Two side plates hold the tilt shaft of a camera head. Make one part that fits both sides: one carries the worm drive, the other the end stops. 100 a year.

Datum: the tilt axis on the plate's inner face. The head's floor is 64 below. M5 screws come up through it at ±37 and 3 mm dowels stand 6 out of it at ±27, all 6 outside your inner face.

The 25 mm shaft runs in a 25 x 37 x 7 bearing, flush inside, behind a 25 x 32 x 4 lip seal fitted from outside. The drive's bracket uses 3 mm dowels at ±14, 27 below, and M4 at ±14, 44 below; its home switch uses M3, 37 above. The stops are M5 shoulder screws on a 30 radius, 62.5 degrees either side of upright.

A cover leaves 53 ahead, 57 above and 17 outward. The drive can push 10 N m into a stop.

Every hole pattern is symmetrical about the upright, so a single plate turned round serves both sides. I mill it from 6061-T6, which holds a bearing seat and keeps the head light.

The thickness is 12 mm: 7 for the bearing, 4 for the seal and 1 between them. The bearing seat is 36.98 mm, a light press, and the 32 mm bore behind it leaves a 2.5 mm shoulder for the outer ring and takes the seal from outside. At 12 mm the lower edge also has 3.5 mm of metal each side of the M5 threads.

The plate is 90 wide at the foot, to take screws at ±37, and rises 46 above the axis with cut corners, inside the cover.

The shaft's 6 mm pin meets a stop's 12 mm buffer at 30 mm x cos 17.5° = 28.6 mm from the axis. A stop sees 10 N m / 28.6 mm = 349 N, which tries to tip its screw, so the M5 thread runs through the full 12 mm and takes all 9.5 mm of the screw's thread. The floor's dowels slide into 3.02 mm holes, while the drive's are pressed into 2.98 mm.

The part in FreeCAD (millimetres):

```python
"""Cheek. About the tilt axis, y up; both cheeks are alike."""

import FreeCAD as App
import Part
from FreeCAD import Vector
from math import asin, cos, radians, sin, degrees

SIDES = (-1, 1)  # either side of the middle
SEAT = 0.02  # interference of a bearing's outer ring, N7
PITCH = {3: 0.5, 4: 0.7, 5: 0.8, 6: 1, 8: 1.25, 12: 1.5, 20: 1, 22: 1.5}
BASE_T = 15
TILT_Z = 1540
WORM_D = 14
WORM_TEETH = 60
WORM_MODULE = 1
WORM_Y = -(WORM_D + WORM_TEETH * WORM_MODULE) / 2
FLOOR_Z = 1466
FLOOR_T = 10
CHEEK_T = 12
TILT_RANGE = 45
STOP_R = 30
STOP_PIN_D = 6
TILT_BUFFER_D = 12

ORIGIN = Vector(0, 0, 0)
DOWN = Vector(0, 0, -1)
UP_THE_CHEEK = Vector(0, 1, 0)

DRIVE_SCREW_AT = [Vector(s * 14, WORM_Y - 7, 0) for s in SIDES]
DRIVE_DOWEL_AT = [Vector(s * 14, WORM_Y + 10, 0) for s in SIDES]
HOME_SCREW = Vector(0, 37, 0)
STOP_ANGLE = TILT_RANGE + degrees(asin((STOP_PIN_D + TILT_BUFFER_D) / 2 / STOP_R))
TILT_STOP_AT = [
    Vector(-s * STOP_R * sin(radians(STOP_ANGLE)), STOP_R * cos(radians(STOP_ANGLE)), 0)
    for s in SIDES
]


def round_corners(shape, corners, r):
    """Round the upright edges that stand at the corners."""
    edges = [
        e
        for e in shape.Edges
        if any(e.CenterOfMass.distanceToPoint(Vector(x, y, -CHEEK_T / 2)) < 0.01 for x, y in corners)
    ]
    return shape.makeFillet(r, edges)


def drill(shape, places, d, depth, way=DOWN):
    """Holes into the shape from each place."""
    return shape.cut([Part.makeCylinder(d / 2, depth, p, way) for p in places])


def tap(shape, places, d, depth, way=DOWN):
    """Blind threads, with the core hole three pitches deeper."""
    shape = drill(shape, places, d, depth, way)
    return drill(shape, places, round(d - PITCH[d], 1), depth + 3 * PITCH[d], way)


def drive_plate_holes(shape):
    """Bearing seat, and the holes for the worm bracket and the home switch, in a plate that lies under z = 0."""
    shape = drill(shape, [ORIGIN], 37 - SEAT, 7)
    shape = drill(shape, [ORIGIN], 32, BASE_T)
    shape = drill(shape, DRIVE_DOWEL_AT, 2.98, BASE_T)
    shape = drill(shape, DRIVE_SCREW_AT, 4, BASE_T)
    return drill(shape, [HOME_SCREW], 3, BASE_T)


low = FLOOR_Z + FLOOR_T - TILT_Z
CHEEK_SCREW_AT = [Vector(s * 74 / 2, low, -CHEEK_T / 2) for s in SIDES]
CHEEK_DOWEL_AT = [Vector(s * 54 / 2, low, -CHEEK_T / 2) for s in SIDES]

points = [(-45, low), (45, low), (45, 10), (25, 46), (-25, 46), (-45, 10), (-45, low)]
outline = Part.makePolygon([Vector(x, y, 0) for x, y in points])
part = Part.Face(outline).extrude(Vector(0, 0, -CHEEK_T))
part = round_corners(part, [(45, 10), (-45, 10)], 30)
part = round_corners(part, [(25, 46), (-25, 46)], 15)

part = drive_plate_holes(part)
part = drill(part, TILT_STOP_AT, 5, CHEEK_T)
part = tap(part, CHEEK_SCREW_AT, 5, 12, UP_THE_CHEEK)
part = drill(part, CHEEK_DOWEL_AT, 3.02, 8, UP_THE_CHEEK)

result = part
Part.show(result)
```
